- Datum: joint with the bed z 0, rear face y 0, centreline x 0; mm.
- The portal carries a tool saddle across a mill-turn machine.
- Bed threads, M24, each side: x 654 and 826 at y 36 and 724; x 894 at y 175, 355 and 535.
- A work table 1070 wide passes between the legs, with work up to z 398.
- Three size 35 roller rails, 2560 long: one seat facing up at y 305, z 1248; two facing forward at y 485, z 523 and 863.
- Feed screw: y 585, z 693. Motor bracket and tail block bolt on at y 485, near x -1200 and 1135.
- The saddle's lower edge sweeps at z 463, in front of the lower rail.
- Brackets that lock the saddle: M12 threads facing up at z 448, x ±495, y 647 and 697. Way covers: M8 threads facing forward at y 475, x ±1260, z 468 and 943.
- Load: 8 kN vertically at a tool at y 1150; 5 kN sideways.
- Coolant and chips; 24 a year.

A tool 0.9 m in front of the beam's middle twists it with 8 x 0.9 = 7.2 kN m, so the beam is a box, 825 high and 475 deep. Its rear wall is 23 to 35 thick and its front 30. The cross ribs, 20 and 25 thick, keep a diagonal strut between two triangular openings.

The top steps back to 335 deep, which puts the upper rail behind the front ones. A 40 mm ledge, its top at z 448, runs forward to y 730 under the saddle and stiffens the beam along y.

The legs leave 1092 between them, 11 clear on each side of the table. The M24 screws stand on a 43 mm flange, ten in pockets, four on an open toe. The legs' inner faces are closed, and the outer ones have only screw pockets, which don't open into the cells. Six 85 mm holes in each inner face would let in coolant and chips, which would stand 30 to 35 deep in cells without a drain, and all twelve would need sealed caps, set flush because the table passes 11 away.

Grey iron 300 is cast from a foam pattern, so the cells need no core boxes. Rear windows release the sand, except from the cells behind the bolt pockets, which empty through three 85 mm holes in each leg's sole. The bed's top is closed there and covers them, with at least 111 mm of joint between them and the sole's edge. It is poured on its guide face, and the soles are milled before the rail seats.

CAD program (FreeCAD, mm):

```python
"""Bridge. Here z counts from the floor, and the joint with the bed lies at z 722."""

import math
import FreeCAD as App
import Part
from FreeCAD import Vector

WALL, RIB, CORNER = 25, 20, 15  # outer walls, inner ribs, radius in cored corners
SEAT_HALF = 30
SHOULDER_CLEAR = 1.5
WEDGE = (150, 18, 10)
WEDGE_TAPER = 10
WEDGE_PITCH = 320
WEDGE_SCREWS, GROOVE_DEEP, GROOVE_RELIEF, GROOVE_WALL = [(x, -8.5) for x in (-45, 45)], 7, 1, 10
REAMER_UNDER = 0.01
DOWEL_HOLE = {10: 24, 16: 32}
PITCH = {6: 1, 8: 1.25, 10: 1.5, 12: 1.75, 16: 2, 20: 2.5, 24: 3, 30: 3.5}  # ISO 261 coarse
CLEAR = {6: 6.6, 8: 9, 10: 11, 12: 13.5, 16: 17.5, 24: 26}  # ISO 273 medium

G35_WIDTH, G35_PITCH, G35_SCREW, G35_GAP = 34, 40, 8, 6.5  # a flanged roller guide to DIN 645

F50_TAIL = (160, 100, 116)  # width, axis to foot, screws across
F50_TAIL_SCREW = 16
SEAT_FACE = 4
COVER_FACE = 16
BUFFER_L = 30
REACH = COVER_FACE + BUFFER_L
TAIL_T = 90
TAIL_SCREWS = (24, 66)
TAIL_STOP = 6  # height of the ledge behind a tail block, which takes the buffer's force
BRACKET = 200
BRACKET_SCREWS = [(x, z) for x in (-58, 58) for z in (-138, -64)]
BRACKET_DOWELS = [(x, -101) for x in (-58, 58)]
HALF, PORTAL_HALF = 930, 546
JOINT_Z = 722
BLOCK_L = 760
REAR_STEP = 8
BEAM_HALF, SKIN_HALF, BEAM_Z, BEAM_TOP = 1220, 1280, 1130, 1955
TOP_DEPTH, BEAM_DEPTH, KNEES, SKIN, BEAM_WALL = 335, 475, (1855, 1705), 30, 35
LEDGE_Y, LEDGE_Z, LEG_DEPTH, FLANGE_Z = 730, 1170, 680, 765
WINDOW_ROWS = [(1260, 1489), (1608, 1878)]
WINDOW_COLUMNS = [(139, 154), (417, 154), (640, 64), (822, 64), (1065, 168)]  # middle, width
BEAM_BAYS = [(10, 268), (288, PORTAL_HALF), (571, 721), (741, 905), (HALF, 1195)]
PANEL_DEEP, PANELS = 12, [((-518, 518), (1185, 1903)), ((577, 888), (1578, 1903)), ((577, 888), (958, 1520)), ((940, 1170), (1185, 1903))]
LEG_WINDOWS, LEG_WINDOW = [(x, z) for x in (649, 828) for z in (998, 1130)], (102, 68)
TRIANGLES = [[(115, 1862), (305, 1862), (115, 1440)], [(400, 1660), (400, 1265), (222, 1265)]]
EAR_TIPS, EAR_ROOT, EAR_T, EAR_HOLE = [(BEAM_HALF, 1075), (1270, 1100)], 940, 40, (1015, 1073, 80)
POCKET_TOP, POCKET_DEEP, POCKET_R = 900, 80, 10
REAR_POCKETS, SIDE_POCKETS = [(578, 730), (750, 902)], [(95, 255), (275, 435), (455, 615)]
LEG_HOLES, SOLE_HOLES, LEG_HOLE_D = [(y, 997) for y in (150, 335, 520)], [(700, y) for y in (185, 378, 571)], 85  # in a leg's rib, and in its sole
BOLT_INSET = 36
BRIDGE_BOLTS = [(s * x, y) for s in (-1, 1) for x, y in (
    *[(sum(p) / 2, y) for p in REAR_POCKETS for y in (BOLT_INSET, BLOCK_L - BOLT_INSET)],
    *[(HALF - BOLT_INSET, sum(p) / 2) for p in SIDE_POCKETS])]
BRIDGE_DOWELS = [(s * 740, BLOCK_L - BOLT_INSET) for s in (-1, 1)]
X_TRAVEL = 1230
X_RAIL_L = 2 * SKIN_HALF
TOP_RAIL, FRONT_SEAT, FRONT_RAILS, X_SCREW_Z = (305, 1970), 485, (1245, 1585), 1415
SADDLE_HALF = 445
LOCK_PITCH = 50
LOCK_Y = 672
COVER_INSET = 20


def about(middle, half):
    return middle - half, middle + half


def window(u, v):
    return [(u[0], v[0]), (u[1], v[0]), (u[1], v[1]), (u[0], v[1])]


def outline(points, r=0):
    """A flat face from its corners, all of them rounded by r."""
    if not r:
        return Part.Face(Part.makePolygon([*points, points[0]]))
    arcs = []
    for i, p in enumerate(points):
        u = (points[i - 1] - p).normalize()
        v = (points[(i + 1) % len(points)] - p).normalize()
        half = u.getAngle(v) / 2
        middle = (u + v).normalize() * (r / math.sin(half) - r)
        reach = r / math.tan(half)
        arcs.append((p + u * reach, p + middle, p + v * reach))
    edges = []
    for i, arc in enumerate(arcs):
        edges.append(Part.LineSegment(arcs[i - 1][2], arc[0]).toShape())
        edges.append(Part.Arc(*arc).toShape())
    return Part.Face(Part.Wire(edges))


def along_x(points, x0, x1, r=0):
    """A prism from x0 to x1 with a (y, z) section."""
    return outline([Vector(x0, y, z) for y, z in points], r).extrude(Vector(x1 - x0, 0, 0))


def along_y(points, y0, y1, r=0):
    """A prism from y0 to y1 with an (x, z) section."""
    return outline([Vector(x, y0, z) for x, z in points], r).extrude(Vector(0, y1 - y0, 0))


def block(x, y, z):
    return Part.makeBox(x[1] - x[0], y[1] - y[0], z[1] - z[0], Vector(x[0], y[0], z[0]))


def turned(profile):
    """A round piece from its (radius, z) section."""
    return outline([Vector(r, 0, z) for r, z in profile]).revolve(Vector(0, 0, 0), Vector(0, 0, 1), 360)


def tapped(places, along, m, deep):
    r, depth = round(m - PITCH[m], 1) / 2, deep + 3 * PITCH[m]
    tool = turned([(0, 0), (m / 2, 0), (m / 2, deep), (r, deep), (r, depth), (0, depth)])
    turn = App.Rotation(Vector(0, 0, 1), along)
    return [tool.transformed(App.Placement(p, turn).toMatrix()) for p in places]


def drilled(places, along, d, depth):
    return [Part.makeCylinder(d / 2, depth, p, along) for p in places]


def dowelled(places, along, d, upper=0):
    """Dowel holes, drilled and reamed at once through the upper piece and into the lower when the joint has been aligned."""
    return drilled(places, along, d - REAMER_UNDER, upper + DOWEL_HOLE[d])


X_RAILS = [
    App.Placement(Vector(0, *TOP_RAIL), App.Rotation()),
    *[App.Placement(Vector(0, FRONT_SEAT, z), App.Rotation(Vector(1, 0, 0), -90)) for z in FRONT_RAILS],
]
X_SCREW_Y, X_SHOULDER = FRONT_SEAT + BRACKET / 2, -X_TRAVEL / 2 - SADDLE_HALF - REACH
X_DRIVE = App.Placement(Vector(X_SHOULDER, X_SCREW_Y, X_SCREW_Z), App.Rotation(Vector(0, 1, 0), 90))
X_TAIL = REACH + X_TRAVEL + 2 * SADDLE_HALF + BUFFER_L


def spots(frame, points):
    """The points, given in the frame."""
    return [frame.multVec(Vector(*p)) for p in points]


def rail_holes(length):
    count = round(length / G35_PITCH)
    return [((k - (count - 1) / 2) * G35_PITCH, 0, 0) for k in range(count)]


def wedge_places(length):
    count = round(length / WEDGE_PITCH)
    return [((k - (count - 1) / 2) * length / count, -G35_WIDTH / 2) for k in range(count)]


def wedge_holes(length, z):
    return [(x + u, y + v, z) for x, y in wedge_places(length) for u, v in WEDGE_SCREWS]


def wedge_back(z):
    """The wedge's width at a height over the rail's seat."""
    return WEDGE[1] - (WEDGE[2] / 2 - z) * math.tan(math.radians(WEDGE_TAPER))


def rail_taps(rail, length, deep):
    down = rail.Rotation.multVec(Vector(0, 0, -1))
    return [
        *tapped(spots(rail, rail_holes(length)), down, G35_SCREW, deep),
        *tapped(spots(rail, wedge_holes(length, -GROOVE_DEEP)), down, 6, 12),
    ]


def tail_holes(tail):
    return [(i * F50_TAIL[2] / 2, -F50_TAIL[1], tail + z) for i in (-1, 1) for z in TAIL_SCREWS]


def bracket_holes(points):
    return [(x, -BRACKET / 2, z) for x, z in points]


def rail_seat(length, rise):
    """A raised pad with a shoulder and a groove for the wedges, both of which stay under the blocks."""
    side, top = -G35_WIDTH / 2, G35_GAP - SHOULDER_CLEAR
    edge = side - WEDGE[1] - GROOVE_WALL
    # The wedges' groove runs a little way under the rail, so that they press on the rail alone.
    groove = [(side - wedge_back(top), top), (side - wedge_back(-GROOVE_DEEP), -GROOVE_DEEP), (side + GROOVE_RELIEF, -GROOVE_DEEP), (side + GROOVE_RELIEF, 0)]
    section = [(edge, -rise), (edge, top), *groove, (-side, 0), (-side, top), (SEAT_HALF, top), (SEAT_HALF, -rise)]
    return along_x(section, -length / 2, length / 2)


def rail_seats(rails, length, rise):
    return [rail_seat(length, rise).transformed(rail.toMatrix()) for rail in rails]


def pad_spans(tail):
    """Pads for the motor bracket and the tail block: across the screw, and along it."""
    return [(about(0, BRACKET / 2), (-SKIN_HALF - X_SHOULDER, SEAT_FACE)), (about(0, F50_TAIL[0] / 2), (tail - RIB, tail + TAIL_T))]


def drive_pads(drive, tail, rise):
    pads = [block(x, (-BRACKET / 2 - rise, -BRACKET / 2), z) for x, z in pad_spans(tail)]
    pads.append(block(about(0, F50_TAIL[0] / 2), (-BRACKET / 2 - rise, TAIL_STOP - BRACKET / 2), (tail + TAIL_T, tail + TAIL_T + RIB)))
    return [pad.transformed(drive.toMatrix()) for pad in pads]


def drive_holes(drive, tail, along):
    return [
        *tapped(spots(drive, bracket_holes(BRACKET_SCREWS)), along, 16, 28),
        *dowelled(spots(drive, bracket_holes(BRACKET_DOWELS)), along, 10),
        *tapped(spots(drive, tail_holes(tail)), along, F50_TAIL_SCREW, 28),
    ]


def bridge_holes():
    up, down, back = Vector(0, 0, 1), Vector(0, 0, -1), Vector(0, -1, 0)
    locks = [Vector(s * (SADDLE_HALF + LOCK_PITCH), y, LEDGE_Z) for s in (-1, 1) for y in about(LOCK_Y, LOCK_PITCH / 2)]
    covers = [Vector(s * (SKIN_HALF - COVER_INSET), BEAM_DEPTH, z) for s in (-1, 1) for z in (LEDGE_Z + COVER_INSET, KNEES[1] - 2 * COVER_INSET)]
    return [
        *[hole for rail in X_RAILS for hole in rail_taps(rail, X_RAIL_L, 20)],
        *drive_holes(X_DRIVE, X_TAIL, back),
        *drilled([Vector(*p, JOINT_Z) for p in BRIDGE_BOLTS], up, CLEAR[24], FLANGE_Z - JOINT_Z + 10),
        *dowelled([Vector(*p, FLANGE_Z) for p in BRIDGE_DOWELS], down, 16, FLANGE_Z - JOINT_Z),
        *tapped(locks, down, 12, 20),
        *tapped(covers, back, 8, 14),
    ]


def bridge_casting():
    face = [(TOP_DEPTH, BEAM_TOP), (TOP_DEPTH, KNEES[0]), (BEAM_DEPTH, KNEES[1]), (BEAM_DEPTH, LEDGE_Z), (LEDGE_Y, LEDGE_Z), (LEDGE_Y, BEAM_Z)]
    inner = [(TOP_DEPTH - SKIN, KNEES[0] - 12), (BEAM_DEPTH - SKIN, KNEES[1] - 12)]
    roof = [(BEAM_WALL, BEAM_TOP - BEAM_WALL), (TOP_DEPTH - SKIN, BEAM_TOP - BEAM_WALL), *inner]
    beam_cell = [*roof, (BEAM_DEPTH - SKIN, BEAM_Z + SKIN), (BEAM_WALL, BEAM_Z + SKIN)]
    leg_cell = [*roof, (BEAM_DEPTH - SKIN, BEAM_Z), (LEG_DEPTH - WALL, BEAM_Z), (LEG_DEPTH - WALL, POCKET_TOP + WALL), (BEAM_WALL, POCKET_TOP + WALL)]

    beam = along_x([(0, BEAM_Z), (0, BEAM_TOP), *face], 0, BEAM_HALF)
    # its front wall runs on under the rails' ends
    front = along_x([(BEAM_DEPTH - SKIN, BEAM_Z), *inner[::-1], (TOP_DEPTH - 2 * SEAT_HALF, BEAM_TOP), *face], BEAM_HALF, SKIN_HALF)
    leg = block((PORTAL_HALF, HALF), (0, LEG_DEPTH), (JOINT_Z, BEAM_Z))  # leg and its toe
    toe = block((PORTAL_HALF, HALF), (LEG_DEPTH, BLOCK_L), (JOINT_Z, FLANGE_Z))
    gusset = along_x([(LEG_DEPTH, FLANGE_Z), (BLOCK_L, FLANGE_Z), (LEG_DEPTH, POCKET_TOP)], HALF - 2 * WALL, HALF - WALL)
    ears = []
    for y, tip in zip((REAR_STEP, LEG_DEPTH - EAR_T), EAR_TIPS):  # ears for a lifting bar
        ear = along_y([(HALF, EAR_ROOT), tip, (tip[0], BEAM_Z), (HALF, BEAM_Z)], y, y + EAR_T)
        ears.append(ear.cut(Part.makeCylinder(EAR_HOLE[2] / 2, EAR_T, Vector(EAR_HOLE[0], y, EAR_HOLE[1]), Vector(0, 1, 0))))
    half = beam.multiFuse([front, leg, toe, gusset, *ears]).removeSplitter()

    half = half.cut([along_x(leg_cell if PORTAL_HALF < x0 < HALF else beam_cell, x0, x1, CORNER) for x0, x1 in BEAM_BAYS])
    # each cross rib keeps a diagonal strut
    half = half.cut([along_x(points, 0, BEAM_HALF, CORNER) for points in TRIANGLES])
    half = half.cut([along_y(window(x, z), 0, PANEL_DEEP, CORNER) for x, z in PANELS])
    windows = [along_y(window(about(x, width / 2), z), 0, BEAM_WALL, RIB) for x, width in WINDOW_COLUMNS for z in WINDOW_ROWS]
    windows += [along_y(window(about(x, LEG_WINDOW[0] / 2), about(z, LEG_WINDOW[1] / 2)), 0, BEAM_WALL, CORNER) for x, z in LEG_WINDOWS]
    half = half.cut(windows)
    # bolt pockets
    pockets = [along_y(window(x, (FLANGE_Z, POCKET_TOP)), 0, POCKET_DEEP, POCKET_R) for x in REAR_POCKETS]
    pockets += [along_x(window(y, (FLANGE_Z, POCKET_TOP)), HALF - POCKET_DEEP, HALF, POCKET_R) for y in SIDE_POCKETS]
    half = half.cut(pockets)
    # cell behind them
    half = half.cut(along_x(window((POCKET_DEEP + RIB, LEG_DEPTH - WALL), (FLANGE_Z, POCKET_TOP)), PORTAL_HALF + WALL, HALF - POCKET_DEEP - RIB, CORNER))
    # it empties through the sole, which the bed covers, so that the leg's sides stay closed to coolant
    half = half.cut([
        *[Part.makeCylinder(LEG_HOLE_D / 2, RIB, Vector(BEAM_BAYS[2][1], y, z), Vector(1, 0, 0)) for y, z in LEG_HOLES],
        *[Part.makeCylinder(LEG_HOLE_D / 2, FLANGE_Z - JOINT_Z, Vector(x, y, JOINT_Z), Vector(0, 0, 1)) for x, y in SOLE_HOLES]])

    casting = half.fuse(half.mirror(Vector(0, 0, 0), Vector(1, 0, 0))).removeSplitter()
    return casting.multiFuse([*rail_seats(X_RAILS, X_RAIL_L, 15), *drive_pads(X_DRIVE, X_TAIL, 15)]).removeSplitter()


result = bridge_casting().cut(bridge_holes())
Part.show(result)
```
